Inside our robot arm the cable harness is tied down on either side of the moving joints. I want one holder for six places, 2,400 a year.

Measure from the line of its two M3 screws, which are 16 mm apart on a flat seat. The smallest seats measure 28 × 12 mm, with round ends, and about 30 × 19 mm, the first figure along the screw line. The harness, up to about 15 mm thick, is tied 29 to 38 mm from the screw line, its centre 23 to 28 mm above the seat.

In one place the holder is fixed by its upper face instead, against the back of a 6 mm rib. The rib's edge is 6.5 mm from the screw line, and the holder must pass over that edge to the harness. It gets there through a 62 × 46 mm window.

A bought rubber cap, 24 mm long, protects the cables. It fits 12 × 2.5 mm flat bar and has a pocket for a head 14 mm wide and 3 mm long. Allow for a 50 N pull square to the seat. The air may be damp.

The tie point is both raised and set off from the screws, so a strip with two opposite bends reaches it directly. The rubber cap fixes the strip at 12 × 2.5 mm.

The foot is 25 × 10 mm, which fits both small seats and holds two 3.4 mm holes. The upright stands 16 mm from the screw line. Its bend, with a 4 mm inside radius, begins 9.5 mm from that line and so clears the rib's edge at 6.5 mm. The tongue's top is 19.5 mm above the seat and leaves room for the cap and half the harness. It reaches 46 mm from the screws. The 14 mm head at its tip keeps cap and tie from slipping off.

The strip is most stressed where it leaves the foot, 33 mm from the furthest tie: 50 × 33 / 12.5 mm³ = 132 MPa. S355 has ample margin.

One laser-cut blank and two bends need no special tool, and zinc plating keeps rust away.

The model, in CadQuery:

```python
"""Cable bridge. The seat is z = 0. The upright's far face is x = 0, so the screw line lies at x = -16; the tongue points toward +x."""

import cadquery as cq

CLEAR = {3: 3.4, 4: 4.5, 5: 5.5, 6: 6.6, 8: 9, 10: 11}
BRACKET_T, BRACKET_R, BRACKET_W, BRACKET_HOLES, BRACKET_REACH, TONGUE_W, TONGUE_H, BRIDGE_RISE = 2.5, 4, 25, 16, 16, 12, 30, 17

BRACKET_FOOT = 10
TONGUE_HEAD = (3, 14)

t, r, heel, top = BRACKET_T, BRACKET_R, -BRACKET_REACH, BRIDGE_RISE + BRACKET_T

# A screwed foot and a narrow tongue, whose head keeps its boot and the cable tie on.
strip = (
    cq.Workplane("XZ")
    .moveTo(heel, 0)
    .lineTo(-r - t, 0)
    .tangentArcPoint((0, r + t), relative=False)
    .lineTo(0, BRIDGE_RISE - r)
    .tangentArcPoint((r, BRIDGE_RISE), relative=False)
    .lineTo(TONGUE_H, BRIDGE_RISE)
    .lineTo(TONGUE_H, top)
    .lineTo(r, top)
    .tangentArcPoint((-t, BRIDGE_RISE - r), relative=False)
    .lineTo(-t, r + t)
    .tangentArcPoint((-r - t, t), relative=False)
    .lineTo(heel, t)
    .close()
    .extrude(TONGUE_W / 2, both=True)
)

foot = (
    cq.Workplane("XY")
    .box(BRACKET_FOOT, BRACKET_W, t, centered=(True, True, False))
    .edges("|Z")
    .fillet(2)
    .translate((heel, 0, 0))
)

head = (
    cq.Workplane("XY")
    .box(*TONGUE_HEAD, t, centered=(True, True, False))
    .edges("|Z")
    .fillet(1)
    .translate((TONGUE_H - TONGUE_HEAD[0] / 2, 0, BRIDGE_RISE))
)

# The two screw holes lie BRACKET_REACH behind the origin.
holes = (
    cq.Workplane("XY")
    .pushPoints([(heel, k * BRACKET_HOLES / 2) for k in (-1, 1)])
    .circle(CLEAR[3] / 2)
    .extrude(t)
)

result = strip.union(foot).union(head).cut(holes)
```
